The hand of a robot arm swings on a single crossed roller bearing, which sits in an aluminium housing. One part has to hold the bearing in and keep the gear oil behind it.

Heights count from the housing's face.

- The bearing's outer ring is 80 mm outside and about 70 mm inside. It lies 2 mm below the face. Its inner ring turns and is 60 mm across.
- The housing's face is 101 mm across and may be drilled.
- The shaft is 60 mm in diameter, ground for a lip seal of 60 × 72 × 6 mm.
- A flange 99 mm across turns with the shaft, 6.5 mm above the face.
- The hand can tilt the bearing with 90 N m.
- The ring is seen from outside and meets coolant mist.
- 600 a year.

One turned ring of 6061-T6 does both jobs. A spigot of 79.92 mm enters the bearing's seat in the housing and presses on the outer ring. It is 2.3 mm long for a depth of 2 mm, so a gap of 0.3 mm stays under the flange and the bearing gets all of the screws' force. Left open, that gap would let gear oil creep round the bearing's outer ring and out, and coolant mist come in. So a bead of oil-resistant silicone flange sealant, laid all round inside the screws at assembly, fills it. An anaerobic sealant is sure to cure only in gaps up to about 0.25 mm. The silicone needs a day to cure before the oil is filled in.

The seal sits in a 72 mm bore, 6 mm deep. Behind it a lip of 67 mm stops it from being pushed into the bearing, and still clears the turning inner ring.

Eight M3 screws hold the ring on a circle of 90 mm. The 90 N m add at most 4 × 90 / (8 × 0.09) = 500 N to one of them, well below its preload. The ring stands 5.5 mm above the housing, 1 mm short of the turning flange, so the screw heads are sunk by their full 3 mm. That leaves 2.2 mm of metal under them.

The model, in OpenSCAD:

```openscad
// J5 seal ring. z = 0 is its outer face, 5.5 mm above the housing's face, and z points into the housing.

$fn = 96;
eps = 0.01;

SPIGOT_PLAY = 0.08;  // of a turned spigot in a milled seat
CLAMP_GAP = 0.3;  // under a flange that clamps a bearing's ring, so that the ring takes the screws' force
LEAD_IN = 0.5;  // chamfer on seats and shaft ends
CLEARANCE = 3.4;  // M3
COUNTERBORE = 5.9;
COUNTERBORE_DEPTH = 3;

J5_BEARING = [50, 80, 13];
J5_SEAL = [60, 72, 6];
SEAL_RING_RADIUS = 45;  // of its screws
SCREWS = 8;

// diameter, length of each step from z = 0
FLANGE = [99, 5.5 - CLAMP_GAP];  // silicone flange sealant fills the gap under its flange
SPIGOT = [J5_BEARING[1] - SPIGOT_PLAY, 2 + CLAMP_GAP];
SEAL_SEAT = [J5_SEAL[1], J5_SEAL[2]];
LIP = [67, 1.5];

// The turned piece, with each outside corner chamfered
module turn() {
    length = FLANGE[1] + SPIGOT[1];
    flange = FLANGE[0] / 2;
    spigot = SPIGOT[0] / 2;
    seat = SEAL_SEAT[0] / 2;
    lip = LIP[0] / 2;
    lip_edge = LIP[1] / 4;

    rotate_extrude($fn = 360)
        polygon([
            // outside
            [flange - LEAD_IN, 0],
            [flange, LEAD_IN],
            [flange, FLANGE[1] - LEAD_IN],
            [flange - LEAD_IN, FLANGE[1]],
            [spigot, FLANGE[1]],
            [spigot, length - LEAD_IN],
            [spigot - LEAD_IN, length],
            // bore
            [lip + lip_edge, length],
            [lip, length - lip_edge],
            [lip, SEAL_SEAT[1] + lip_edge],
            [lip + lip_edge, SEAL_SEAT[1]],
            [seat, SEAL_SEAT[1]],
            [seat, LEAD_IN],
            [seat + LEAD_IN, 0]
        ]);
}

// A counterbored clearance hole through the flange, with its mouth at z = 0
module screw_hole() {
    translate([0, 0, -eps])
        cylinder(d = CLEARANCE, h = FLANGE[1] + 2 * eps);
    translate([0, 0, -eps])
        cylinder(d = COUNTERBORE, h = COUNTERBORE_DEPTH + eps);
}

difference() {
    turn();
    for (k = [0 : SCREWS - 1])
        rotate([0, 0, 22.5 + 360 * k / SCREWS])
            translate([SEAL_RING_RADIUS, 0, 0])
                screw_hole();
}
```
